- Closes one end of a robot's wrist pivot and holds a bearing there.
- Wrist cheek: flat aluminium face, rounded to R38 about the pivot, with a Ø47 bore and eight M4 threads on Ø65.
- In the bore, a 32005 taper roller bearing: its outer ring must be held 2 mm below the cheek's face, against up to 1 kN outward.
- The bearing's inner ring, Ø30, also ends 2 mm down, and the fixed shaft 2.5 mm down. Both stand still while the cap turns with the wrist.
- Every gram here loads the shoulder at full reach.
- Dust and splashes outside, grease inside. One per robot, 200 a year.

The cap is both a lid and the fixed abutment for a bearing. It is turned from 6061 because it sits at the end of the arm, where weight costs shoulder torque, and 1 kN is little for it.

A 2 mm spigot of Ø46.8 enters the bore and bears on the outer ring, while the flange rests on the cheek. That fixes the bearing's position without adjustment. The spigot is hollowed to Ø40, so it passes the still inner ring with 5 mm to spare all round and leaves the shaft's end free.

The flange is 5 mm thick and Ø76, flush with the rounded cheek. Eight M4 screws in Ø4.5 holes press it down evenly, metal on metal. The holes are drilled in a jig after turning.

The model, in build123d:

```python
"""Wrist cap."""

import math
from typing import NamedTuple
from build123d import *

def sin(angle):
    return math.sin(math.radians(angle))


def cos(angle):
    return math.cos(math.radians(angle))


def tan(angle):
    return math.tan(math.radians(angle))


def polar(radius, angle):
    return radius * cos(angle), radius * sin(angle)


def circle_of(d, count, first=0):
    return [polar(d / 2, first + 360 * k / count) for k in range(count)]


def facing(origin, out, x=None):
    """A working face: its normal points out of the metal."""
    return Plane(origin, x_dir=x or ((0, 1, 0) if abs(out[0]) > 0.99 else (1, 0, 0)), z_dir=out)


def top(z):
    return facing((0, 0, z), (0, 0, 1))


class Holes(NamedTuple):
    """A pattern of holes in a face. A tapped one is drawn at its major diameter."""
    face: Plane
    at: list
    d: float
    depth: float
    kind: str = "drill"  # drill, tap or ream
    blind: bool = False
    head: tuple = (0, 0)  # counterbore: diameter, depth
    sink: float = 0  # countersink diameter
    fine: float = 0  # pitch of a fine thread

    @property
    def pitch(self):
        return self.fine or PITCH[self.d]

    @property
    def core(self):
        """The drill's diameter."""
        return {"drill": self.d, "ream": self.d - 0.2, "tap": self.kind == "tap" and round((self.d - self.pitch) * 10 + 0.01) / 10}[self.kind]

    @property
    def drilled(self):
        """Depth of the drill's full diameter."""
        return self.depth + self.blind * (2 * self.pitch if self.kind == "tap" else self.kind == "ream")

    def seats(self, lift=0):
        """Where the screws' heads bear."""
        return [self.face.location * Pos(x, y, lift - self.head[1]) for x, y in self.at]


PITCH = {3: 0.5, 4: 0.7, 5: 0.8, 6: 1, 8: 1.25, 10: 1.5, 12: 1.75, 14: 2}
CLEAR = {3: 3.4, 4: 4.5, 5: 5.5, 6: 6.6, 8: 9, 10: 11, 14: 15.5}
DRILL_POINT = 140
LEAD = 0.5  # lead-in chamfer
CHEEK_R = 38
WRIST_HALF = 56
TAPER_D = 47
TAPER_WIDTH = 15
TAPER_Y = 39
CHEEK_POINTS = circle_of(65, 8)
CAP_THICK = 4


def corner_path(corners):
    """Corners (x, y), or (x, y, radius), or (x, y, -chamfer), as runs of one point, two (a chamfer) or three (an arc)."""
    runs = []
    for before, here, after in zip([corners[-1], *corners], corners, [*corners[1:], corners[0]]):
        p, size = Vector(*here[:2]), here[2] if len(here) > 2 else 0
        a, b = (Vector(*before[:2]) - p).normalized(), (Vector(*after[:2]) - p).normalized()
        half = a.get_angle(b) / 2
        if size > 0:
            runs.append([p + a * (size / tan(half)), p + (a + b).normalized() * (size / sin(half) - size), p + b * (size / tan(half))])
        else:
            runs.append([p - a * size, p - b * size] if size else [p])
    return runs


def outline(corners):
    """The face inside corner_path, looking along +z."""
    if sum(a[0] * b[1] - a[1] * b[0] for a, b in zip(corners, [*corners[1:], corners[0]])) < 0:
        corners = corners[::-1]
    runs, edges = corner_path(corners), []
    for run, following in zip(runs, [*runs[1:], runs[0]]):
        if len(run) > 1:
            edges.append(Edge.make_line(*run) if len(run) == 2 else Edge.make_three_point_arc(*run))
        if (following[0] - run[-1]).length > 1e-6:
            edges.append(Edge.make_line(run[-1], following[0]))
    return Face(Wire(edges))


def turn(corners, about=Plane.XY, mode=Mode.ADD):
    """Revolves corners (radius, height) about a plane's normal."""
    revolve(Plane(about.origin, about.x_dir, -about.y_dir) * outline(corners), Axis(about.origin, about.z_dir), mode=mode)


def cutter(corners):
    return Solid.revolve(Plane.XZ * outline(corners), 360, Axis.Z)


def drill(*patterns):
    for holes in patterns:
        r, (head_d, head_depth) = holes.d / 2, holes.head
        mouth = [(head_d / 2, 0), (head_d / 2, -head_depth), (r, -head_depth)] if head_d else [(holes.sink / 2, 0), (r, r - holes.sink / 2)] if holes.sink else [(r, 0)]
        end = [(r, -holes.depth), (0, -holes.depth)]
        if holes.blind:
            step = [(r, -holes.depth), (holes.core / 2, -holes.depth)] if holes.kind != "drill" else []
            end = [*step, (holes.core / 2, -holes.drilled), (0, -holes.drilled - holes.core / 2 / tan(DRILL_POINT / 2))]
        tool = cutter([(0, 0), *mouth, *end])
        add([holes.face.location * Pos(x, y) * tool for x, y in holes.at], mode=Mode.SUBTRACT)


PRELOAD_THICK = WRIST_HALF - TAPER_Y - TAPER_WIDTH
WRIST_CAP_PROFILE = [(0, 0), (20, 0), (20, -PRELOAD_THICK), (TAPER_D / 2 - 0.1, -PRELOAD_THICK, -LEAD), (TAPER_D / 2 - 0.1, 0), (CHEEK_R, 0), (CHEEK_R, CAP_THICK + 1, -1), (0, CAP_THICK + 1)]
WRIST_CAP_HOLES = Holes(top(CAP_THICK + 1), CHEEK_POINTS, CLEAR[4], CAP_THICK + 1)

with BuildPart() as cap:
    turn(WRIST_CAP_PROFILE)
    drill(WRIST_CAP_HOLES)

result = cap.part
```
